Needed 800 times a year, this part closes one end of a 20 mm air cylinder at up to 8 bar, takes an M5 hose fitting on its axis, and must sit flush with the housing. Measured inward from that flush face, the housing has an M22 × 0.5 thread to 2 mm, a relief groove, a shoulder at 3 mm and a seal lead-in that ends at 4.1 mm, where the plain bore for an 18 × 1 mm O-ring begins. An acetal piston with a 16.4 mm rim must stop 4.7 mm in, arriving at no more than about 0.25 m/s; its face has a hollow 8 mm wide and 3.7 mm deep.

The cap holds 0.8 MPa × 314 mm² = 251 N, which suits a turned 7075-T6 part screwed against the shoulder. The piston stops at 4.7 mm, too shallow for the fitting's thread and a throttle behind it. A 7 mm boss therefore runs on to 8.2 mm, inside the piston's hollow. That gives room for 5.2 mm of M5 thread and a 0.8 mm throttle, which limits the piston's speed by choking its exhaust.

The outer face stays plain. A 4 mm hexagon socket is broached in the port's core hole, so a key through the port turns the cap.

The spigot is 19.92 mm across. Its O-ring groove starts at 4.2 mm, just past the lead-in. With an 18.4 mm floor it leaves 0.8 mm for the 1 mm cord, a squeeze of one fifth. A 16.8 mm recess lets the piston's rim dip in and land on a flat floor.

CAD program (CadQuery, mm):

```python
"""End cap. The outer face lies on z = 0, the spigot points to +z. A hexagon key, put in through the port, turns it."""

import cadquery as cq

BORE_LEAD = 1.1  # length of the housing's seal lead-in, from the shoulder to the plain bore
MOUTH = 0.3  # lead-in chamfer of bores, pockets and spigots
CAP_D = 22  # M22 x 0.5, DIN 13
CAP_L = 6
CAP_SEAT = 3  # depth of the shoulder that the cap is screwed against
CAP_SPIGOT_D = 19.92
CAP_EDGE = 0.3
CAP_FLOOR = 4.7  # the piston's rim dips into the cap and stops on this floor
CAP_RECESS_D = 16.8
CAP_BOSS_D = 7
CAP_BOSS_L = 8.2  # from the outer face
PORT_D = 5  # air port M5, DIN 13, for a fitting with a face seal
PORT_PITCH = 0.8
PORT_TAP_L = 5.2
PORT_DRILL_L = 7.3
KEY_AF = 4  # socket for an ISO 2936 key, broached in the port's core hole
KEY_L = 6.9
THROTTLE_D = 0.8  # holds the pistons to 0.25 m/s, so that they land softly
ORING_GROOVE_D = 18.4  # squeezes the cord by a fifth
ORING_GROOVE_W = 1.3
ORING_AT = CAP_SEAT + BORE_LEAD + 0.1  # the whole groove lies in the straight bore

thread, spigot, recess, boss = CAP_D / 2, CAP_SPIGOT_D / 2, CAP_RECESS_D / 2, CAP_BOSS_D / 2
port, core, throttle = PORT_D / 2, (PORT_D - PORT_PITCH) / 2, THROTTLE_D / 2
groove = ORING_GROOVE_D / 2

section = [
    (port, MOUTH), (port + MOUTH, 0),
    (thread - CAP_EDGE, 0), (thread, CAP_EDGE),
    (thread, CAP_SEAT - CAP_EDGE), (thread - CAP_EDGE, CAP_SEAT),
    (spigot, CAP_SEAT),
    (spigot, ORING_AT), (groove, ORING_AT),
    (groove, ORING_AT + ORING_GROOVE_W), (spigot, ORING_AT + ORING_GROOVE_W),
    (spigot, CAP_L - MOUTH), (spigot - MOUTH, CAP_L),
    (recess, CAP_L), (recess, CAP_FLOOR),
    (boss, CAP_FLOOR),
    (boss, CAP_BOSS_L - MOUTH), (boss - MOUTH, CAP_BOSS_L),
    (throttle, CAP_BOSS_L), (throttle, PORT_DRILL_L),
    (core, PORT_DRILL_L), (core, PORT_TAP_L),
    (port, PORT_TAP_L),
]
cap = cq.Workplane("XZ").polyline(section).close().revolve(360, (0, 0, 0), (0, 1, 0))
key = (
    cq.Workplane("XY")
    .polygon(6, KEY_AF, circumscribed=True)
    .extrude(KEY_L)
    .rotate((0, 0, 0), (0, 0, 1), 30)
)

result = cap.cut(key)
```
